Welders need a flat L-shaped stop that sets out a square corner on a bored table. It lies on the top either way up, is 25 mm thick to suit the bolts, and its arms are 50 mm wide.

The table's bores are 28.02 to 28.08 mm, 100 mm apart and placed within 0.08 mm. Bolts have 27.96 mm shanks and 40 mm collars with a 1 mm edge chamfer. Two bolts must always enter and hold the square true to the grid. It must also slide along one arm and still find a bore.

A bolt may instead join the square to another stop. Its 10 mm balls then spread to 32.6 mm across, with centres 1.35 mm beyond the far face, and need a 45° seat.

A hard-pulled key clamps with an estimated 14 kN; work pushes sideways with 2 kN. Spatter and grinding dust are constant. Make 300 a year.

One arm has round holes for location and the other a slot for adjustment. The 150 mm arm has three 28.05 mm holes, 25, 75 and 125 mm from the outer corner. The outer two match the 100 mm grid, and the middle one gives a half step. Placed within 0.03 mm, they add to the table's 0.08 mm to make 0.11 mm; two shanks take up at least 0.12 mm.

The 185 mm arm has a 28.2 mm slot in line with the first hole. Its end centres are 102 mm apart, more than one pitch, so a bore always comes within reach. At a half step, or once the round holes slide off their bores, only one bolt enters and the square can turn; the exception is the 2 mm of travel where the slot spans two bores. The bolt can turn with it on its greased balls, so only friction on the table counts: 0.15 at a radius of about 20 mm resists 0.15 × 14,000 N × 0.02 m = 42 N m, and 2 kN exceeds that from 21 mm off the bolt. A second stop or a clamp must then back the arm on the side it would turn to.

Every opening has a 3 mm, 45° seat at both mouths, so either side can face up. Over the slot, the collar then bears on only about 42 mm²: 14,000 / 42 = 330 MPa, too close to the yield of S355. Tempered 42CrMo4 is used, nitrided against wear.

The blank is plasma-cut, stress-relieved and ground. Edges, holes and slot are then milled in one set-up, which leaves a 5 mm radius in the inside corner.

The model, in build123d:

```python
"""Flat square. Two bolts hold it true to the grid, both in one arm or one in each."""

from build123d import *

BORE = 28.05
PITCH = 100
BALL_SEAT = 3  # chamfer on which the balls pull, at both mouths of every opening
STOP_W = 50
STOP_T = 25
SQUARE_L, SQUARE_H = 185, 150
SQUARE_HOLES = [STOP_W / 2 + n * PITCH / 2 for n in (0, 1, 2)]  # from the square's edge, the first in line with its slot
SLOT_W = 28.2
SQUARE_SLOT = (61, 163)
STOP_R = 5  # inside corner, round from the cutter

with BuildPart() as stop:
    with BuildSketch() as outline:
        Rectangle(SQUARE_L, STOP_W, align=Align.MIN)
        Rectangle(STOP_W, SQUARE_H, align=Align.MIN)
        fillet(outline.vertices().sort_by_distance((STOP_W, STOP_W))[0], STOP_R)
        with Locations(*[(STOP_W / 2, y) for y in SQUARE_HOLES]):
            Circle(BORE / 2, mode=Mode.SUBTRACT)
        SlotCenterPoint((sum(SQUARE_SLOT) / 2, STOP_W / 2), (SQUARE_SLOT[1], STOP_W / 2), SLOT_W, mode=Mode.SUBTRACT)
    extrude(amount=STOP_T / 2, both=True)
    chamfer([e for f in stop.faces().filter_by(Axis.Z) for e in f.inner_wires().edges()], BALL_SEAT)

result = stop.part
```
